A payload rack for an underwater vehicle has two end plates, 1,140 mm apart, and needs a level floor between them. Distances run from the rear end plate. On the floor lies a foam block, 500 mm long, 950 wide and 61 kg, centred at 420 mm, with two M12 threads in its base 300 mm to each side of the middle; under water it pulls up with 0.8 kN.

Below the floor, a cross plate 740 mm wide is welded on at 820 to 832 mm. It steadies two pressure cans and hangs up to 1.3 kN on the floor in air. The rack is 1,650 mm wide inside. It floods and drains at each dive. Six a year.

In air the cans and the foam both press this floor down; under water the foam pulls it up. It is welded to the end plates only, so it works as a wide, flat beam 1,140 mm long.

I use 12 mm 5052 plate, 1,300 mm wide. Three windows, each 190 by 1,000 mm, take out weight and let water through. They are placed round the loads: a strip of 350 mm stays under the foam's two screws, and one of 120 mm over the cross plate, whose weld then lies 25 mm from the nearest window.

At that window only two strips of 150 mm are left. The moment there is about 0.39 kNm, and 390,000 / (300 × 12² / 6) gives 54 MPa, which even weld-softened 5052 stands. The window corners have a 70 mm radius to keep the stress from peaking.

CAD program (CadQuery, mm):

```python
"""Tray. Its rear edge, against the rear end plate, lies at x = 30, so each x is 30 more than the distance from that plate."""

import cadquery as cq

MODULE = 1200
WEB = 12
RACK_END = 18
TRAY_HALF = 650
TRAY_FOAM_X = 450
FOAM_SCREW = 300
CLEARANCE = 13.5  # for an M12 screw

RACK = MODULE - 2 * (RACK_END + WEB)  # the clear length between a rack's end plates

windows = (
    cq.Workplane("XY")
    .pushPoints([(x, 0) for x in (190, 730, 1040)])
    .box(190, 1000, WEB, centered=(True, True, False))
    .edges("|Z")
    .fillet(70)
)

result = (
    cq.Workplane("XY")
    .center(MODULE / 2, 0)
    .rect(RACK, 2 * TRAY_HALF)
    .extrude(WEB)
    .cut(windows)
    .faces(">Z")
    .workplane(origin=(0, 0, 0))
    .pushPoints([(TRAY_FOAM_X, y) for y in (FOAM_SCREW, -FOAM_SCREW)])
    .hole(CLEARANCE)
)
```
